A worm gearmotor with a crank lifts a cleaning head through an opening in a robot's deck. Design what holds the motor. Datum: the deck's top at the robot's middle, in line with the motor's shaft; x to the rear, y to the right, z up.

- Shaft: 8 mm, along y, at z 43. The gearbox face is at y -22, and the shaft leaves it toward -y.
- Face holes: four M4, at x ±14, 12 mm below and 28 above the shaft. The gearbox is 40 wide and reaches 32 mm back from its face, 20 below the shaft and 38 above.
- Deck: two M6 threads at x ±17, y 20, reached from above. The opening begins at y -27.
- Load: a jammed motor gives 7 N m on a 20 mm crank, so 350 N downward, acting at y -46.5.
- Dry to damp; 600 a year.

The motor's face stands upright over a flat deck, so an angle bent once from S235 sheet is enough. The upright lies against the gearbox face and ends level with the gearbox top. The foot runs back beneath the motor to y 30. Its two screws at y 20 are 10 mm behind the gearbox, where a key reaches them from above.

The 350 N act 23 mm off the upright's middle and bend it with 8 N m. At 52 mm wide and 3 mm thick it sees about 103 MPa. A 2 mm sheet would see 232, right at the yield.

Behind the bend's radius the foot bears on the solid deck from y -19. The load tips the bracket over that line with 9.6 N m, which puts 123 MPa on the foot, and the screws, 39 mm behind it, hold with about 123 N each. A 12 mm hole clears the shaft. The part is laser-cut, bent and zinc plated.

CAD program (build123d, mm):

```python
"""Lift bracket. z = 0 is the floor, 175 under the deck's top; x and y are the brief's."""

from math import atan2, cos, tan
from build123d import *

SIDES = (-1, 1)  # front, rear
CLEAR = {3: 3.4, 4: 4.5, 5: 5.5, 6: 6.6, 8: 9}  # clearance holes, ISO 273 medium
DECK_Z = 175
WORM_HOLES = [(x, y) for x in (-12, 28) for y in (-14, 14)]  # face of a 5840 worm gearmotor
DECK_T = 3
CRANK_Z = 218
LIFT_FACE_Y = -22
LIFT_SCREW = (17, 20)
X, Y, Z = Vector(1, 0, 0), Vector(0, 1, 0), Vector(0, 0, 1)
FROM_TAIL = Plane.YZ  # sketches on it read (y, z)


def rounded(points, radii, shift=0.0, closed=False):
    """Lines and arcs through the points with rounded corners, shifted to the left of their direction."""
    pts = [Vector(*p) for p in points]
    legs = [(b - a).normalized() for a, b in zip(pts, pts[1:] + pts[:1])]
    left = [Vector(-d.Y, d.X) for d in legs]
    corners = range(len(pts)) if closed else range(1, len(pts) - 1)
    radii = radii if isinstance(radii, (list, tuple)) else [radii] * len(corners)
    runs = [] if closed else [[pts[0] + left[0] * shift]]
    for k, radius in zip(corners, radii):
        turn = atan2(legs[k - 1].cross(legs[k]).Z, legs[k - 1].dot(legs[k]))
        middle = (left[k - 1] + left[k]).normalized()
        corner, way = pts[k] + middle * (shift / cos(turn / 2)), 1 if turn > 0 else -1
        r = radius - way * shift if radius else 0
        reach = r * tan(abs(turn) / 2)
        runs.append([corner - legs[k - 1] * reach, corner + middle * (way * r * (1 / cos(turn / 2) - 1)), corner + legs[k] * reach] if r > 0 else [corner])
    runs.append(runs[0][:1] if closed else [pts[-1] + left[-2] * shift])
    edges = []
    for run, following in zip(runs, runs[1:]):
        if len(run) == 3:
            edges.append(Edge.make_three_point_arc(*run))
        if (following[0] - run[-1]).length > 1e-6:
            edges.append(Edge.make_line(run[-1], following[0]))
    return edges


def face_of(edges):
    face = Face(Wire(edges))
    return face if face.normal_at().Z > 0 else -face


def bent(points, t, r=None):
    """The section of a bent sheet: one face runs through the points, the metal lies to their left, r is the inside radius."""
    lefts = [(b[0] - a[0]) * (c[1] - b[1]) > (b[1] - a[1]) * (c[0] - b[0]) for a, b, c in zip(points, points[1:], points[2:])]
    radii = [(r or t) + t * left for left in lefts]
    one, other = rounded(points, radii), rounded(points, radii, t)
    return face_of([*one, *other, Edge.make_line(one[0] @ 0, other[0] @ 0), Edge.make_line(one[-1] @ 1, other[-1] @ 1)])


def at(origin, z_dir=Z, x_dir=None):
    """A place whose z points along z_dir."""
    z_dir = Vector(z_dir)
    return Plane(Vector(origin), x_dir=x_dir or (Y.cross(z_dir) if abs(z_dir.Y) < 0.9 else X), z_dir=z_dir).location


def drill(d, spots, way=Z, depth=12):
    """Holes in the piece being built, reaching depth to both sides of each spot."""
    with Locations(*[at(spot, way) for spot in spots]):
        Hole(d / 2, depth)


with BuildPart() as bracket:
    with BuildSketch(FROM_TAIL):
        add(bent([(LIFT_FACE_Y - DECK_T, CRANK_Z + 38), (LIFT_FACE_Y - DECK_T, DECK_Z), (LIFT_SCREW[1] + 10, DECK_Z)], DECK_T))
    extrude(amount=LIFT_SCREW[0] + 9, both=True)
    fillet(bracket.edges().filter_by(Axis.Y).group_by(Axis.Z)[-1], 10)
    drill(12, [(0, LIFT_FACE_Y, CRANK_Z)], Y)
    drill(CLEAR[4], [(y, LIFT_FACE_Y, CRANK_Z + x) for x, y in WORM_HOLES], Y)
    drill(CLEAR[6], [(s * LIFT_SCREW[0], LIFT_SCREW[1], DECK_Z) for s in SIDES])

result = bracket.part
```
